- Brings supply gas to a rubber pad on a piezo bender, which opens and shuts it.
- Datum: outer end of its threaded hole, depth toward the pad.
- Valve body: M3 × 0.5 thread to 5.9; bore 5.0 to 8.7; bore 5.6 from 9.3 to 13.4. A 2.2 supply duct enters from the side at 10.4.
- Pad: diameter 4.5, 0.8 thick, face at 14.2, pressed on with 1.5 N. The gas may lift it with 1.0 N at most at 7 bar.
- The bender lifts the pad 0.45 at 6 bar; two nozzles together must pass 100 l/min.
- The nozzle is set from outside, by up to 0.4 either way, and must feed at any angle.
- No leak along either bore. Dry inert gas.
- Needed: 40,000 a year.

Seat, thread and sealing diameters must share one axis, so this is a turned part, in free-cutting stainless 303 for the dry gas.

The lift limit sets the seat. A 1.25 mm bore with a 0.1 mm land seals on about 1.35 mm: 1.43 mm² × 0.7 MPa = 1.0 N. At 0.45 mm of lift the gap round the seat is 1.77 mm² against 1.23 mm² in the bore, so more lift would add little. The estimated flow is 60 l/min for each nozzle, to be tested.

Gas enters through a 1.5 mm cross hole in a neck turned down to 3.4 mm. The ring of space round the neck feeds the hole at any angle. A groove on each side of it leaves 0.8 mm to the bore for an O-ring of 1 mm cord, squeezed 20%.

The M3 end has a 1.5 mm hexagon socket. A tenth of a turn moves the seat by 0.05 mm.

The part in CadQuery (millimetres):

```python
"""Nozzle. Seat and threaded carrier in one. The supply enters at the neck and pushes on the pad from inside the seat"""

import math

import cadquery as cq

GAP = 0.2
BENDER_Y = 5
PAD_T = 0.8
NOZZLE_Y = -10
SEAT_D = 1.25
SEAT_DEPTH = 4.6
NOZZLE_THREAD = 3
THREAD_L = 5.3
TAPPED = 5.9
KEY = 1.5
KEY_DEPTH = 1.5
OUTER_BORE, OUTER_SEAL, INNER_BORE, INNER_SEAL = 5, 7.8, 5.6, 12.4  # for O-rings 3.3 x 1 and 4 x 1
SEAL_W, SEAL_DEPTH, NECK_D, NECK_W, CROSS_D = 1.3, 0.8, 3.4, 1.8, 1.5
DUCT_Y = 0.4
NOZZLE_L, NECK_AT = BENDER_Y - PAD_T - NOZZLE_Y, DUCT_Y - NOZZLE_Y


def span(middle, size):
    return middle - size / 2, middle + size / 2


def groove(start, width, d1, d2):
    return cq.Workplane("XY", origin=(0, 0, start)).circle(d2 / 2).circle(d1 / 2).extrude(width)


INNER_LAND, OUTER_LAND, SHOULDER = (INNER_BORE - GAP) / 2, (OUTER_BORE - GAP) / 2, TAPPED + 0.7
NOZZLE_OUTSIDE = [(SEAT_D / 2 + 0.1, NOZZLE_L), (SEAT_D / 2 + 0.6, NOZZLE_L - 0.5), (INNER_LAND, NOZZLE_L - 0.7), (INNER_LAND, 0)]
NOZZLE_STEPS = [(span(INNER_SEAL, SEAL_W), INNER_BORE - 2 * SEAL_DEPTH), (span(NECK_AT, NECK_W), NECK_D),
                ((SHOULDER, NECK_AT), 2 * OUTER_LAND), (span(OUTER_SEAL, SEAL_W), OUTER_BORE - 2 * SEAL_DEPTH),
                ((THREAD_L, SHOULDER), NOZZLE_THREAD - 0.8), ((0, THREAD_L), NOZZLE_THREAD)]  # from and to, diameter

floor = NOZZLE_L - SEAT_DEPTH
nozzle = (
    cq.Workplane("XZ")
    .polyline(NOZZLE_OUTSIDE + [(KEY / 2, 0), (KEY / 2, KEY_DEPTH + 1), (0, KEY_DEPTH + 1 + 0.3 * KEY),
                                (0, floor - 0.18 * SEAT_D), (SEAT_D / 2, floor), (SEAT_D / 2, NOZZLE_L)])
    .close()
    .revolve(360, (0, 0, 0), (0, 1, 0))
)
for (start, end), d in NOZZLE_STEPS:
    nozzle = nozzle.cut(groove(start, end - start, d, INNER_BORE))
nozzle = nozzle.cut(
    cq.Workplane("XZ", origin=(0, 0, NECK_AT)).circle(CROSS_D / 2).extrude(NECK_D, both=True)
)
nozzle = nozzle.cut(cq.Workplane("XY").polygon(6, KEY / math.cos(math.pi / 6)).extrude(KEY_DEPTH))

result = nozzle
```
